A robot's safety scanner hangs in a slot in its nose. The slot is lined with thin sheet, too soft to hold the scanner's aim; this part has to steady it.

Datum: the point where the scanner's axis meets the underside of the slot's roof.

- The roof falls 10 degrees toward the nose. It has two 4.5 holes, 20 to each side, and a 16 cable hole in the middle.
- The slot's back is vertical, 48.5 behind the datum. Its floor is 80 below.
- Scanner: 500 g, base 95 wide and 64 long, parallel to the roof, with M4 threads 10 deep under the roof's holes. M4 × 12 screws come from above the roof, which is 1.5 thick.
- Other sensors begin 60 to each side.
- One degree of tilt moves the scan by 17 mm at 980 ahead, and no more is allowed.
- Splashes; 300 a year.

The roof alone would let the scanner nod, so the mount leans on a second wall. It is an angle of 3 mm aluminium 5052, laser-cut, bent once and powder coated.

The upper leg lies under the roof and carries the scanner's base over its full length. The other leg runs down the slot's back and ends 3 above the floor. If something pushes the scanner's head rearward, this leg bears on the back over most of its height, and the roof doesn't have to resist the moment alone. Roof and back stand at 80° to each other, so the sheet is bent through 100°, with a 3 mm inside radius.

At 110 wide it covers the 95 base and stays 5 clear of the sensors beside it. Its holes repeat the roof's: 4.5, 16 and 4.5. The same two screws clamp roof, mount and scanner, and still reach 7.5 into the threads.

The part in CadQuery (millimetres):

```python
"""Scanner mount. An angle under the slot's roof; its leg bears on the slot's back and keeps the scan at its tilt.
The datum lies at (0, 640, 280); y points toward the nose, and z up."""

import math
import cadquery as cq

CLEAR = {3: 3.4, 4: 4.5, 5: 5.5, 6: 6.6, 8: 9}  # ISO 273 clearance holes


def sin(a):
    return math.sin(math.radians(a))


def cos(a):
    return math.cos(math.radians(a))


def tan(a):
    return math.tan(math.radians(a))


SLOT_LOW = 200
TUBE = 30
FRONT_Y = 565
NOSE_FACE = FRONT_Y + TUBE / 2
BOSS = 10
LINER_T = 1.5
LINER_Y = NOSE_FACE + BOSS
SCANNER_Y = 640
SCANNER_SCREW = 20
SCANNER_BASE = (95, 64, 14)
SCANNER_MOUNT_W = 110
SCANNER_MOUNT_T = 3
SCANNER_TILT = 10
SLOT_ROOF_Z = 280  # over the scanner

SLOT_ROOF = cq.Plane(
    origin=(0, SCANNER_Y, SLOT_ROOF_Z),
    xDir=(1, 0, 0),
    normal=(0, sin(SCANNER_TILT), cos(SCANNER_TILT)),
)  # its underside


def under_roof(y, lift=0):
    """y and z of a point so far above the underside of the slot's roof."""
    return y, SLOT_ROOF_Z + (SCANNER_Y - y) * tan(SCANNER_TILT) + lift / cos(SCANNER_TILT)


back = LINER_Y + LINER_T
front = SCANNER_Y + SCANNER_BASE[1] / 2
low = SLOT_LOW + 2 * LINER_T
inner = under_roof(back + SCANNER_MOUNT_T, -SCANNER_MOUNT_T)  # inside corner of the bend

mount = (
    cq.Workplane("YZ")
    .polyline([
        under_roof(front),
        under_roof(back),
        (back, low),
        (back + SCANNER_MOUNT_T, low),
        inner,
        under_roof(front - SCANNER_MOUNT_T * sin(SCANNER_TILT), -SCANNER_MOUNT_T),
    ])
    .close()
    .extrude(SCANNER_MOUNT_W / 2, both=True)
)

# The bend's inside radius is one thickness
mount = mount.edges("|X").edges(">Z").fillet(2 * SCANNER_MOUNT_T)
mount = (
    mount.edges("|X")
    .edges(cq.selectors.NearestToPointSelector((0, *inner)))
    .fillet(SCANNER_MOUNT_T)
)

holes = (
    cq.Workplane(SLOT_ROOF)
    .circle(16 / 2)
    .pushPoints([(-SCANNER_SCREW, 0), (SCANNER_SCREW, 0)])
    .circle(CLEAR[4] / 2)
    .extrude(-SCANNER_MOUNT_T)
)

result = mount.cut(holes)
```
